- On a circuit breaker's main shaft, this part works two things as the contacts shut: it pushes back a sprung lever, and turns the flag that shows "closed".
- Datum: the shaft's axis, contacts open. Angles run from the rearward horizontal upward. The shaft is 20 mm thick and turns +54 degrees to shut.
- Lever: a flat foot, square to the 25 degree line, stands 14.8 out. It must be free when open, and pushed out to about 19.3 when shut. It then presses back with 260 N (230 N spring x 58/51 of leverage).
- Flag: pivoted 44 in front and 6 below. Its arm's level upper edge lies 16.2 below the axis when open. Shut, the flag must have turned about 10 degrees.
- Foot and arm are 3 thick and lie in one plane, in a gap of 6.8 between a frame and a crank arm.
- 10,000 operations; 25,000 a year.

Foot and flag lie in one plane, so one flat plate can work both, and their timing can't drift apart.

The hub has a radius of 14, which leaves the lever's foot 0.8 free while the contacts are open. A lobe then points 38 degrees downward. The 54 degrees of swing bring it up to 16, in front of the foot, where it reaches the 19.3 needed.

The nose for the flag stands at 216 degrees and reaches 24 out. Open, it just touches the flag's arm at 16.2 below the axis. Shut, it points straight down and has pressed the arm to 24.

The lobe's radius is 9.3 and the plate 3 thick. Under 260 N the contact pressure is about 580 MPa. A line contact begins to yield at some 1.7 times the yield stress: 600 for S355, but 400 for S235. So I take S355.

The plate is blanked with a bore of 20.1, welded to the shaft, and zinc plated with it.

CAD program (CadQuery, mm):

```python
"""Rearming cam."""

from math import acos, atan2, cos, degrees, dist, radians, sin
import cadquery as cq


def polar(centre, radius, angle):
    return (centre[0] + radius * cos(radians(angle)), centre[1] + radius * sin(radians(angle)))


def heading(p, q):
    return degrees(atan2(q[1] - p[1], q[0] - p[0]))


O = (0, 0)
PLATE = 3
MAIN_D = 20
SIGNAL_CAM = 19
SIGNAL_HUB = 14
SIGNAL_NOSE = 5
FLAG_CAM_WAY = 216
REARM_LOBE = polar(O, 10.3, -38)
REARM_LOBE_R = 9.3


def lever(*eyes):
    """A chain of round eyes (centre, radius) with straight flanks between them."""
    body = cq.Workplane("XY")
    for (p, a), (q, b) in zip(eyes, eyes[1:]):
        way, flank = heading(p, q), degrees(acos((a - b) / dist(p, q)))
        link = (
            cq.Workplane("XY")
            .moveTo(*polar(p, a, way + flank))
            .threePointArc(polar(p, -a, way), polar(p, a, way - flank))
            .lineTo(*polar(q, b, way - flank))
            .threePointArc(polar(q, b, way), polar(q, b, way + flank))
            .close()
            .extrude(PLATE)
        )
        body = body.union(link) if body.solids().size() else link
    return body


def make_rearming_cam():
    """Its lobe works the rearming lever, and its nose the contact flag."""
    nose = polar(O, SIGNAL_CAM, FLAG_CAM_WAY)
    cam = lever((REARM_LOBE, REARM_LOBE_R), (O, SIGNAL_HUB), (nose, SIGNAL_NOSE))
    return cam.cut(cq.Workplane("XY").circle((MAIN_D + 0.1) / 2).extrude(PLATE))


result = make_rearming_cam()
```
